Background: an upright tank for silicone oil at up to 200 °C stands inside a cabinet. This part closes it below and carries it.

Requirements, from the tank's axis:
- Shell: stainless tube, 127 mm outside, 3 mm wall, joined oil-tight all round from outside.
- A drain valve 12 mm thick leaves the shell toward +Y, its axis 12 mm above the shell's lower end; nothing may stand out under it.
- Four ceramic spacers, 10 mm across and 18 mm high, at (±68, ±68) mm, each with an M4 screw from above.
- 15 mm of lagging goes round the shell and under the floor; the screws must stay reachable outside it.
- Load: full tank, about 70 N.
- As little heat as possible into the spacers.
- 150 a year.

Disc and feet are one flat piece, laser cut from 3.04 mm stainless 304, which welds to the shell and stands the hot oil.

The disc is 125 mm across, 1 mm inside the shell's edge all round. That leaves an open corner for the weld and keeps the plate from standing out under the drain.

Four ears, 16 mm wide, reach out to the spacers. The screws sit 96 mm from the axis, and the lagging ends at 78.5 mm, so a driver reaches them. Narrow ears also conduct little heat.

Each ear carries about 18 N at 34 mm from the disc: 18 × 34 / (16 × 3.04² / 6) = 25 MPa, which is low for this steel. The corners between ears and disc are rounded by 3 mm. Holes are 4.5 mm for the M4 screws.

The part in build123d (millimetres):

```python
"""Tank floor."""

import math
from build123d import *

CLEAR = {2.5: 2.9, 3: 3.4, 4: 4.5, 5: 5.5, 6: 6.6, 8: 9.0}  # ISO 273 medium
THICK = 3.04
HIGH = (Align.CENTER, Align.CENTER, Align.MAX)
CUT = Mode.SUBTRACT


def sunk(places, depth):
    return [place * Pos(0, 0, -depth) for place in places]


TANK_D = 127
EAR_W = 16
TANK_HOLES = [Pos(x, y, 0) for x in (-68, 68) for y in (-68, 68)]


def hole(places, d, depth, pointed=False):
    """Goes into the face from each place; a blind drilled hole keeps the drill's point."""
    with Locations(*places):
        Cylinder(d / 2, depth, align=HIGH, mode=CUT)
    if pointed:
        with Locations(*sunk(places, depth)):
            Cone(0, d / 2, d / 2 / math.tan(math.radians(59)), align=HIGH, mode=CUT)


def eared_plate(shell, feet):
    """A disc just under its shell's size, so that the seam lies open and nothing stands out under the drain; an ear for each spacer."""
    radius = shell / 2 - 1
    with BuildSketch() as plan:
        Circle(radius)
        for angle in (45, 135):
            SlotCenterToCenter(2 * feet[0].position.length, EAR_W, rotation=angle)
        fillet([v for v in plan.vertices() if abs(math.hypot(v.X, v.Y) - radius) < 0.01 and abs(v.Y) > 1], 3)
    extrude(plan.sketch, THICK)
    hole(sunk(feet, -THICK), CLEAR[4], THICK)


with BuildPart() as plate:
    eared_plate(TANK_D, TANK_HOLES)

result = plate.part
```
